A toy robot's drive wheel hangs outside its chassis, and this shaft must carry it and bring it the torque of an open gear. Measured from the inner plate's inner face, the shaft passes a 5 mm hole to 6 mm, the gear's hub from 6.1 to 13.9, a 3.6 mm hole in the outer plate from 14 to 20, a bush that grips it from 20.1 to 25.9, and the wheel's hub from there to 44.2, with the middle of the wheel at 36.9; gear, bush and hub all have a cross-shaped bore 3.31 mm across with 1.86 mm slots, which in the wheel's hub keeps that size only over the 5.6 mm about the wheel's middle and widens toward both ends. It turns at about 100 rpm, bears 3.4 N at the wheel and 0.22 N m when a child holds the wheel still, must not slide out, and is pushed in by hand; 40,000 are needed a year.

The bores set the section: a cross of 3.4 mm with 1.9 mm ribs, which grips in all three. On the 2.7 mm circle through its inner corners, 0.22 N m gives 58 MPa in shear. ABS would give way, so I use nylon with 30% glass. The wheel's 3.4 N, 16.9 mm outside the outer plate, adds about 30 MPa of bending on the same circle.

The inner plate's hole is wider than the others, so there the cross grows to 4.8 mm over 6.2 mm of length and runs in it with 0.2 mm of play. An 8.4 mm head, 1.6 mm thick, stays behind the plate. With the bush on the far side, it holds the shaft endways with 0.2 mm of float.

The tip has a 0.3 mm lead-in and ends just inside the wheel's hub. The shaft is moulded lying down, with the mould parted through the middle of one rib, so its whole length stays free of taper.

The model, in build123d:

```python
"""Axle. The head stays behind the inner plate, in whose shaft hole the wider cross runs.

z = 0 is the head's seat, 0.1 mm inward of the inner plate's inner face; +z points to the wheel.
"""

from functools import cache
from build123d import *

PITCH, THICK, EDGE = 6, 6, 4  # EDGE: from the last hole to the plate's side
SHAFT_HOLE = 5
LEAD_IN = 0.3
CROSS_D, CROSS_RIB = 3.4, 1.9  # the ribs bear a stalled wheel's 0.22 N m
PLAY = 0.1  # end play of what turns
BUSH_L = 5.8
HEAD_D = 8.4
HEAD_T = 1.6
JOURNAL = SHAFT_HOLE - 0.2


def half(holes):
    """Half the length of a plate with so many holes in a row."""
    return (holes - 1) * PITCH / 2 + EDGE


INNER_X = half(11) + THICK / 2
GEAR_X = INNER_X + THICK / 2 + EDGE
OUTER_X = GEAR_X + EDGE + THICK / 2
OUTER_FACE = OUTER_X + THICK / 2
NAVE_TOP = 6.5
NAVE_BACK = 11
WHEEL_X = OUTER_FACE + PLAY + BUSH_L + NAVE_BACK
AXLE_FROM = half(11) - PLAY
AXLE_L = WHEEL_X + NAVE_TOP - AXLE_FROM
BELOW = (Align.CENTER, Align.CENTER, Align.MAX)


def cross(across=CROSS_D, rib=CROSS_RIB):
    """The shaft's section."""
    with BuildSketch() as sketch:
        Rectangle(across + 1, rib)
        Rectangle(rib, across + 1)
        Circle(across / 2, mode=Mode.INTERSECT)
    return sketch.sketch


@cache
def cross_shaft(length, across=CROSS_D, both=False):
    """A length of cross shaft along +z, with a lead-in at its tip or at both ends."""
    r, start = across / 2, LEAD_IN if both else 0
    with BuildPart() as part:
        with BuildSketch(Plane.XZ):
            Polygon((0, 0), (r - start, 0), (r, LEAD_IN), (r, length - LEAD_IN), (r - LEAD_IN, length), (0, length), align=None)
        revolve(axis=Axis.Z)
        extrude(cross(across + 1), amount=length, mode=Mode.INTERSECT)
    return part.part


with BuildPart() as part:
    Cylinder(HEAD_D / 2, HEAD_T, align=BELOW)
    fillet(part.edges().sort_by(Axis.Z)[0], 0.5)
    add(cross_shaft(THICK + 2 * PLAY, JOURNAL))
    add(cross_shaft(AXLE_L))

result = part.part
```
